The rear of a small drone camera is an open circuit board, 13.6 × 14 mm. It needs a cover against knocks and fingers.

Measure from the board's rear face, z away from the lens, at its middle. A socket, 9 × 2.2 mm and 1.2 high, stands there. Its plug, 8.6 × 1.8 mm, is pushed in after the cover is on, and its cable narrows to 1.6 mm at z = 5.6. Two pan-head screws, 1.2 × 6 mm with 2.3 mm heads, sit at (5.1, 5.1) and (-5.1, -5.1). They pass the cover and the 0.8 mm board, and must bite 2.6 mm into the housing in front.

The board gives off up to 0.66 W. In a crash the camera pulls with 5 N. Plan for 20,000 a year.

Screw length settles the first size: 6 - 2.6 - 0.8 = 2.6 mm, so the cover is that tall under the screw heads. It follows the board's outline of 13.6 × 14 mm with walls 0.9 mm thick, and solid posts round both screws carry their clamping force to the board.

Over the socket it rises in a hump to 5.2 mm, which shields the plug and the root of its cable. The plug comes last, so the hump has a window of 9.4 × 2.6 mm, 0.4 mm clear of the plug on every side.

The 0.66 W would otherwise be shut in. A vent 7 mm wide and 1.4 mm high at the rim on the left and on the right lets air through.

I mould it in glass-filled PBT, which stays stiff at these thin walls when warm. Every opening faces along the pull or lies at the rim, so a plain two-part mould without slides is enough.

CAD program (build123d, mm):

```python
"""Camera back."""

from functools import cache
from build123d import *

CAMERA_W, CAMERA_H, CAMERA_R = 13.6, 14, 0.6
CORNER = 5.1
CASE_SCREW_D = 1.2
BACK_RIM, BACK_DEPTH, BACK_WALL, BACK_HUMP = 2.6, 5.2, 0.9, (11.4, 6.6)
BACK_VENT, BACK_WINDOW = (7, 1.4), (9.4, 2.6)
CASE_SCREWS = [(CORNER, -CORNER), (-CORNER, CORNER)]


@cache
def make_camera_back():
    """z = 0 is the rim that lies on the sensor board; the cover rises toward +z."""
    with BuildPart() as back:
        with BuildSketch():
            RectangleRounded(CAMERA_W, CAMERA_H, CAMERA_R)
        extrude(amount=BACK_RIM, taper=1)
        with BuildSketch(Plane.XY.offset(BACK_RIM)):
            RectangleRounded(BACK_HUMP[0] + 1, BACK_HUMP[1], 1)
        extrude(amount=BACK_DEPTH - BACK_RIM, taper=10)
        with BuildSketch():
            RectangleRounded(CAMERA_W - 2 * BACK_WALL, CAMERA_H - 2 * BACK_WALL, 0.4)
            with Locations(*[(x, -y) for x, y in CASE_SCREWS]):
                Circle(2, mode=Mode.SUBTRACT)
        extrude(amount=BACK_RIM - BACK_WALL, mode=Mode.SUBTRACT)
        with BuildSketch():
            RectangleRounded(BACK_HUMP[0] - 1.4, BACK_HUMP[1] - 2.2, 0.4)
        extrude(amount=BACK_DEPTH - BACK_WALL, taper=2, mode=Mode.SUBTRACT)
        with BuildSketch(Plane.XY.offset(BACK_DEPTH)):
            RectangleRounded(*BACK_WINDOW, 0.4)
        extrude(amount=-BACK_WALL, mode=Mode.SUBTRACT)
        with BuildSketch(Plane.YZ):  # a vent in each side
            Trapezoid(BACK_VENT[0], BACK_VENT[1], 85, align=(Align.CENTER, Align.MIN))
        extrude(amount=CAMERA_W, both=True, mode=Mode.SUBTRACT)
        with Locations(*[(x, -y, BACK_RIM) for x, y in CASE_SCREWS]):
            Hole(CASE_SCREW_D / 2 + 0.1)
    return back.part


result = make_camera_back()
```
